Two of these plates, 200 a year, close and carry four nitrogen plenums under a cooled base plate. Datum: centreline, the plate's inner face, and the base plate's underside; x across, z up, depth outward, mm.

- Plenums end on the inner face, within x ±7 to ±60.4, z −21 to 20.4.
- Feed tubes, 4.76, enter that face at (±43.75, 9) and (±53.75, −16.5). Risers, 4.76, come down from above at the same x, depth 8.
- Sheet tongues, 16 × 0.8 and 4 long, enter at (±41, −20.5).
- Shoulder screws at x ±20, depth 8: shoulder 6 × 10, head 10 × 4.
- Room: a well fills x ±36 above z 0; side walls at ±61.5; a floor at 22.5, from depth 12 outward; wafers pass below −23.5.

The shield weighs 1.5 kg, reaches 400 °C and grows 0.7 outward at each end past its screws. It is etched in dilute acid.

The plate is a U that reaches up on both sides of the well, with 1 mm of play to the well and the side walls. It is laser cut from 12 mm 304L, which can be brazed and welded, then milled and drilled.

The thickness holds the gas passages. A feed tube sits in a socket 5.5 mm deep, whose floor stops it 0.5 mm short of the riser's 4 mm feed. A 3.3 mm hole joins the two. About 1.6 mm of steel remains outside the riser's socket.

The screws sit in forks 6.6 mm wide that open outward. Each leaves 1 mm for the 0.7 mm of growth, and since the two plates' forks face opposite ways, the shield cannot slide off. Below the forks, 11 mm slots clear the heads. The web that rests on them is 9.5 mm thick under a 10 mm shoulder, so it is never clamped.

Mortises 4.5 mm deep let the tongues slide.

The model, in OpenSCAD:

```openscad
// Shield end. Closes the four plenums, and leads each riser into its conduit; its inner face lies on z = 0.
// Here y is up, with the base plate's underside at y = 25, and z is the depth outward.

$fn = 96;

SHEET = 2;
PURGE_SOCKET = 4.85;
HALF_W = 63.5;
WELL = 34;
VENT_IN = WELL + SHEET;
VENT_OUT = HALF_W - SHEET;
BASE_Z = 25;
RISER_INSET = 8;
SHIELD_END_T = 12;
SHIELD_Z = 2.5;
SHIELD_TOP = 47;
SHIELD_PLAY = 1;
BACK_T = 0.8;
VENT_Z = 4.5;
TONGUE_X = 41;
TONGUE_W = 16;
MORTISE_W = 1.5;
MORTISE_DEPTH = 4.5;
MORTISES = [for (s = [-1, 1]) [s * TONGUE_X, VENT_Z + (MORTISE_W - BACK_T) / 2]];
BUSH_X = (VENT_IN + VENT_OUT) / 2;
RISER_PITCH = 10;
INNER_X = BUSH_X - RISER_PITCH / 2;
OUTER_X = BUSH_X + RISER_PITCH / 2;
CONDUITS = [for (p = [[INNER_X, 34], [OUTER_X, 8.5]], s = [-1, 1]) [s * p[0], p[1]]];
CONDUIT_SEAT = 5.5;
CONDUIT_FEED = 3.3;
RISER_ENTRY = 8;
RISER_FEED = 4;
SHOULDER_L = 10;
SHIELD_SCREW_X = 20;
HANG_Z = BASE_Z - SHOULDER_L;
HANG_PLAY = 0.5;
// each end may grow 0.7 toward its screws
FORK_W = 6.6;
HEAD_ROOM = 11;
FORK_INSET = 7.3;
eps = 0.01;

// The room of a blind hole, down from z = 0.
module drilled(d, depth, point = 140) {
    rotate_extrude()
        polygon([
            [0, eps],
            [0, -depth - d / 2 / tan(point / 2)],
            [d / 2, -depth],
            [d / 2, eps]
        ]);
}

module blank() {
    linear_extrude(SHIELD_END_T)
        difference() {
            translate([-(VENT_OUT - SHIELD_PLAY), SHIELD_Z])
                square([2 * (VENT_OUT - SHIELD_PLAY), SHIELD_TOP - SHIELD_Z]);
            translate([-(VENT_IN + SHIELD_PLAY), BASE_Z - HANG_PLAY])
                square([2 * (VENT_IN + SHIELD_PLAY), SHIELD_TOP]);
        }
}

module mortise() {
    translate([0, 0, -eps])
        linear_extrude(MORTISE_DEPTH + eps)
            hull()
                for (s = [-1, 1])
                    translate([s * TONGUE_W / 2, 0])
                        circle(d = MORTISE_W);
}

module fork(width, top) {
    translate([0, top, 0])
        rotate([90, 0, 0])
            linear_extrude(top)
                hull()
                    for (z = [FORK_INSET, SHIELD_END_T + eps])
                        translate([0, z])
                            circle(d = width);
}

difference() {
    blank();

    for (c = CONDUITS) {
        translate([c[0], c[1], 0]) {
            // its floor stops the conduit short of the riser's feed
            translate([0, 0, -eps])
                cylinder(d = PURGE_SOCKET, h = CONDUIT_SEAT + eps);
            rotate([0, 180, 0])
                drilled(CONDUIT_FEED, RISER_INSET);
        }
        translate([c[0], SHIELD_TOP, RISER_INSET])
            rotate([-90, 0, 0]) {
                drilled(PURGE_SOCKET, RISER_ENTRY, 118);
                drilled(RISER_FEED, SHIELD_TOP - c[1], 118);
            }
    }

    for (m = MORTISES)
        translate([m[0], m[1], 0])
            mortise();

    // the screws' forks open away from the process
    for (x = [-SHIELD_SCREW_X, SHIELD_SCREW_X])
        translate([x, 0, 0]) {
            fork(HEAD_ROOM, HANG_Z);
            fork(FORK_W, BASE_Z);
        }
}
```
